Gas from a jet has to draw in air, mix with it and reach a ring burner above. This part is the way between them. Heights are from the top of the jet's boss, on a common upright axis.

- Boss: 14 mm across, belonging to the tap below. The way must slip over it loosely when the bowl is lowered.
- Jet: outlet at 3.5 mm, 3.6 kW of propane.
- Bowl: passes through a 19.5 mm hole in its floor.
- Mounting plate, stainless steel: at 38 to 39.5 mm, hole 18.25 mm; it carries this part.
- Burner ring: 22 mm stainless tube with 1 mm wall, underside at 73 mm, hole 18.25 mm; the joint must be gas-tight for good. The ring reaches about 450 °C.
- Made 20,000 times a year.

Stock stainless tube, 18 × 1 mm in 304, fits the two 18.25 mm holes, welds to ring and plate, and bears the burner's heat. It is sawn to 85 mm with square ends and cross drilled; nothing else is needed.

The lower end hangs 6 mm over the boss. With a 16 mm bore there is 1 mm of room all round, so the tube slips over it loosely as the bowl is lowered. The upper end stands 6 mm into the ring and leaves 15 mm below its roof for the stream to turn.

Two drillings, crosswise, make four air holes of 9 mm, centred 12 mm from the lower end. That puts their middles 2.5 mm above the jet's outlet. Together they have 254 mm², more than the tube's own 201 mm², so the holes aren't the narrowest place. The webs between them are still 3 mm wide at the bore.

The part in FreeCAD (millimetres):

```python
"""Mixing tube, upright; z = 0 is its lower end, 6 mm below the top of the jet's boss."""

import FreeCAD as App
import Part
from FreeCAD import Vector

MIXER_D = 18
MIXER_WALL = 1
MIXER_L = 85
AIR_D = 9
AIR_Z = 12

tube = Part.makeCylinder(MIXER_D / 2, MIXER_L).cut(
    Part.makeCylinder(MIXER_D / 2 - MIXER_WALL, MIXER_L)
)

# primary air, crosswise round the jet
for axis in (Vector(1, 0, 0), Vector(0, 1, 0)):
    air_hole = Part.makeCylinder(
        AIR_D / 2, 2 * MIXER_D, Vector(0, 0, AIR_Z) - axis * MIXER_D, axis
    )
    tube = tube.cut(air_hole)

result = tube
Part.show(result)
```
